An upright plate is to carry the lift drive of a robot arm on its slide. Take x = 0 at the reducer's mounting face, with the motor toward +x, and z = 0 at the slide's top: the reducer (80 mm body, 60 mm pilot, four M6 on a 70 mm circle) has its axis at y = -64, z = 46, its pulley has a 34 mm hub, and two belt rollers on M8 screws turn at y = -18, z = 8 and 84, with the belt's middle at x = -26. The slide's floor runs from y = -118 to -4, but above y = -46 it is open on the belt's side; a plastic cover's inner wall stands at y = -112.5 and needs an M4 fixing at z = 29, and the belt can push the drive up or down with 1,700 N at peak; 400 a year.

One flat plate holds all three axes, so their spacing comes from one set-up. It is milled from 10 mm 6061.

The reducer locates in a 60.05 mm recess, with a 38 mm hole for the hub. Its M6 screws come from the belt's side, sunk 5 mm. The rollers screw into M8 threads through the full 10 mm.

The plate reaches from y = -112.4, where its edge backs the cover and takes the M4 screw, to y = -4, past the rollers' axes. It is 96 high, 12 above the upper roller's axis. Its whole bottom edge stands on the slide.

The three M5 threads in that edge stand at y = -103, -76 and -54, where the slide's floor is whole. The worst case is a 1,700 N upward push at 26 mm, which tilts the plate about its motor-side edge. The screws are only 5 mm from that edge, and each must hold 1700 x 26/(3 x 5) = 2.9 kN, and the overhanging motor's weight adds about 0.5 kN. That is within an M5's preload, but it makes their tightening important.

CAD program (CadQuery, mm):

```python
"""Drive plate. Carries the lift's reducer on x = 0, and both idlers"""

import math
import cadquery as cq

BOTH = (-1, 1)
PITCH = {3: 0.5, 4: 0.7, 5: 0.8, 6: 1.0, 8: 1.25}
CLEAR = {3: 3.4, 4: 4.5, 5: 5.5, 6: 6.6, 8: 9.0}
SINK_D = {4: 8, 5: 10, 6: 11, 8: 15}
REDUCER = {80: (100, 60, 70, 6, 20, 40, 6, 25, 6), 60: (71, 40, 52, 5, 14, 35, 5, 22, 5)}
PILOT_H = 3
PILOT_PLAY = 0.05
MOUNT_T = 10
MOUNT_SINK = 5
PULLEY_HUB_D = 34
IDLER_D = 40
LIFT_SPAN_Y = 2
LIFT_AXIS = (-64, 46)
LIFT_IDLER_HALF = 38
DRIVE_PLATE_Y, DRIVE_PLATE_H, DRIVE_PLATE_FEET = (-112.4, -4), 96, (-103, -76, -54)
COVER_SCREW_Z = 29


def tap(body, plane, points, size, depth):
    """Blind tapped holes, drilled three pitches deeper."""
    for d, length in ((size, depth), (size - PITCH[size], depth + 3 * PITCH[size])):
        body = body.cut(cq.Workplane(plane).pushPoints(points).circle(d / 2).extrude(length))
    return body


LIFT_IDLERS = [(LIFT_SPAN_Y - IDLER_D / 2, LIFT_AXIS[1] + i * LIFT_IDLER_HALF) for i in BOTH]

corners = [(DRIVE_PLATE_Y[0], 0), (DRIVE_PLATE_Y[1], 0), (DRIVE_PLATE_Y[1], DRIVE_PLATE_H, 6), (-50, DRIVE_PLATE_H, 10), (DRIVE_PLATE_Y[0] + 2, 84, 12),
           (DRIVE_PLATE_Y[0], COVER_SCREW_Z + 3)]
plate = cq.Workplane("YZ").polyline([c[:2] for c in corners]).close().extrude(-MOUNT_T)
for y, z, r in corners[2:5]:
    plate = plate.edges(cq.selectors.NearestToPointSelector((-MOUNT_T / 2, y, z))).fillet(r)

# Pilot recess, shaft hole and sunk screws for the reducer
pilot, circle, screw = REDUCER[80][1:4]
pitch = circle * math.sqrt(0.5)
plate = (
    plate
    .faces(">X").workplane(origin=(0, *LIFT_AXIS))
    .hole(pilot + PILOT_PLAY, PILOT_H + 0.5)
    .faces(">X").workplane(origin=(0, *LIFT_AXIS))
    .hole(PULLEY_HUB_D + 4)
    .faces("<X").workplane(origin=(-MOUNT_T, *LIFT_AXIS))
    .rect(pitch, pitch, forConstruction=True).vertices()
    .cboreHole(CLEAR[screw], SINK_D[screw], MOUNT_SINK)
    .faces(">X").workplane(origin=(0, 0, 0))
    .pushPoints(LIFT_IDLERS)
    .hole(8)
)

plate = tap(plate, cq.Plane.named("XY"), [(-MOUNT_T / 2, y) for y in DRIVE_PLATE_FEET], 5, 12)
plate = tap(plate, cq.Plane.named("ZX", origin=(0, DRIVE_PLATE_Y[0], 0)), [(COVER_SCREW_Z, -MOUNT_T / 2)], 4, 9)

result = plate
```
